Turned one way, this housing lights a microscope with a mirror; turned over, with a lamp.
- Datum: the pivot axis (y) where it crosses the housing's own axis (z, towards the mirror).
- The fork's inner faces are at y = ±16.7, and a rivet head on its back comes within 20.4 mm of the pivot axis. The housing turns all round on two screws with M2 ends 4 mm long; washers press with 30 N each.
- Mirror: glass, 27 mm in diameter, 1 mm thick.
- Lamp holder: a 26.9 mm plug entering from below, its flange at z = -7.2, with a 5 mm wide, 2.2 mm high key at +x. At ±y, gaps 5 mm wide go right through the plug's wall, over its full height, and leave room for ribs. Inside, it reaches up to z = 8.1.
- Two M2.5 set screws at z = -4.7, along y, clamp the lamp's socket and bring its current to the housing, which passes it to the fork.
- A live 2 mm pin leaves at z = 6, 30 degrees from -x towards +y, and must not touch.
- 20,000 a year.

The housing is itself a conductor, so it must be metal. A zinc die casting gives shell, bosses and mirror seat in one; threads and contact faces stay free of the gloss black paint.

It is 30 mm across with a 1.3 mm wall, which lets the 26.9 mm plug in with a little clearance. It runs from z = -7.2 to 10.5. Its far corner sweeps sqrt(15² + 10.5²) = 18.3 mm and clears the fork.

The mirror lies on a ledge at z = 8.5, just above the lamp holder, and the rim stands 1 mm above the glass to protect its edge.

Bosses of 6.4 mm diameter are faced at y = ±16.7. A 1.3 mm wall is too thin for threads, so a 4.5 mm wide rib runs down inside each boss. It gives the M2 pivots about 5 mm of depth and the set screws 3.4 mm.

The live pin passes through a 3.6 mm hole with 0.8 mm of air all round. A notch takes the holder's key.

The model, in FreeCAD:

```python
"""Drum."""

import FreeCAD as App
import Part
from FreeCAD import Vector
from math import cos, radians, sin, tan

RUN_OUT = 0.6  # counterbore for the plain end of a shoulder screw's thread
DRUM_D, DRUM_TOP, DRUM_END, DRUM_WALL, DRUM_LEDGE, DRUM_BOSS_D = 30, 10.5, -7.2, 1.3, 22.6, 6.4
MIRROR_D = 27
MIRROR_Z = 8.5
HOLDER_KEY = 5
BULB_FOOT = 5
SET_SCREW = 2.5
SET_SCREW_Z = -4.7
RIB_W = 4.5
CONTACT_D = 2
CONTACT_ANGLE = 30
CONTACT_CLEAR = 3.6
CONTACT_Z = BULB_FOOT + CONTACT_D / 2
YOKE_Y = 16.7
PIVOT_THREAD = (2, 4)

DRUM_LIP = MIRROR_Z - DRUM_WALL  # underside of the mirror's ledge
CONTACT_WAY = Vector(cos(radians(180 - CONTACT_ANGLE)), sin(radians(180 - CONTACT_ANGLE)), 0)  # the live pin's way out

r, inside = DRUM_D / 2, DRUM_D / 2 - DRUM_WALL


def turned(*profile):
    """A solid of revolution about z from corners (r, z) or (r, z, fillet)."""
    points = [Vector(p[0], 0, p[1]) for p in profile]
    section = Part.Face(Part.makePolygon(points + points[:1]))
    solid = section.revolve(Vector(0, 0, 0), Vector(0, 0, 1), 360)
    for x, z, size in (p for p in profile if len(p) > 2):
        corner = Vector(x, 0, z)
        rims = [
            e for e in solid.Edges
            if len(e.Vertexes) == 1 and e.Vertexes[0].Point.distanceToPoint(corner) < 1e-4
        ]
        solid = solid.makeFillet(size, rims)
    return solid


def rounded_rect(width, depth, radius, centre):
    """A horizontal rectangular wire with rounded corners."""
    x, y = width / 2 - radius, depth / 2 - radius
    arcs = [
        Part.makeCircle(radius, centre + Vector(sx * x, sy * y, 0), Vector(0, 0, 1), start, start + 90)
        for sx, sy, start in ((1, 1, 0), (-1, 1, 90), (-1, -1, 180), (1, -1, 270))
    ]
    edges = []
    for arc, following in zip(arcs, arcs[1:] + arcs[:1]):
        edges.append(arc)
        edges.append(
            Part.LineSegment(arc.Vertexes[-1].Point, following.Vertexes[0].Point).toShape()
        )
    return Part.Wire(edges)


drum = turned(
    (inside - 0.1, DRUM_END),
    (r - 0.13, DRUM_END),
    (r, 0),
    (r - 0.18, DRUM_TOP, 0.5),
    (MIRROR_D / 2 + 0.25, DRUM_TOP, 0.4),
    (MIRROR_D / 2 + 0.1, MIRROR_Z),
    (DRUM_LEDGE / 2, MIRROR_Z),
    (DRUM_LEDGE / 2 + 0.05, DRUM_LIP),
    (inside - 0.45, DRUM_LIP, 0.4),
)

rib_h = DRUM_LIP - DRUM_END + 0.2
rib_draft = rib_h * tan(radians(1))
for side in (-1, 1):
    drum = drum.fuse(
        Part.makeCylinder(
            DRUM_BOSS_D / 2,
            YOKE_Y - inside - 0.1,
            Vector(0, side * (inside + 0.1), 0),
            Vector(0, side, 0),
        )
    )
    # ribs take the threads
    foot = Vector(0, side * (inside - 0.8), DRUM_END)
    rib = Part.makeLoft(
        [
            rounded_rect(RIB_W, 2.6, 0.8, foot),
            rounded_rect(
                RIB_W + 2 * rib_draft, 2.6 + 2 * rib_draft, 0.8 + rib_draft, foot + Vector(0, 0, rib_h)
            ),
        ],
        True,
        True,
    )
    drum = drum.fuse(rib)

# notch for the holder's key
key_w, key_h = HOLDER_KEY + 0.3, 2.4
key_top = key_w - 2 * key_h / tan(radians(87))
key = [
    Vector(inside - 1, y, DRUM_END + z)
    for y, z in ((-key_w / 2, 0), (key_w / 2, 0), (key_top / 2, key_h), (-key_top / 2, key_h))
]
drum = drum.cut(Part.Face(Part.makePolygon(key + key[:1])).extrude(Vector(3, 0, 0)))

drum = drum.cut(
    Part.makeCylinder(PIVOT_THREAD[0] / 2, 2 * DRUM_D, Vector(0, -DRUM_D, 0), Vector(0, 1, 0))
)
for side in (-1, 1):
    drum = drum.cut(
        Part.makeCylinder(
            PIVOT_THREAD[0] / 2 + 0.2, RUN_OUT, Vector(0, side * YOKE_Y, 0), Vector(0, -side, 0)
        )
    )
drum = drum.cut(
    Part.makeCylinder(SET_SCREW / 2, 2 * DRUM_D, Vector(0, -DRUM_D, SET_SCREW_Z), Vector(0, 1, 0))
)
drum = drum.cut(
    Part.makeCylinder(CONTACT_CLEAR / 2, DRUM_D, Vector(0, 0, CONTACT_Z), CONTACT_WAY)
)

result = drum.removeSplitter()
Part.show(result)
```
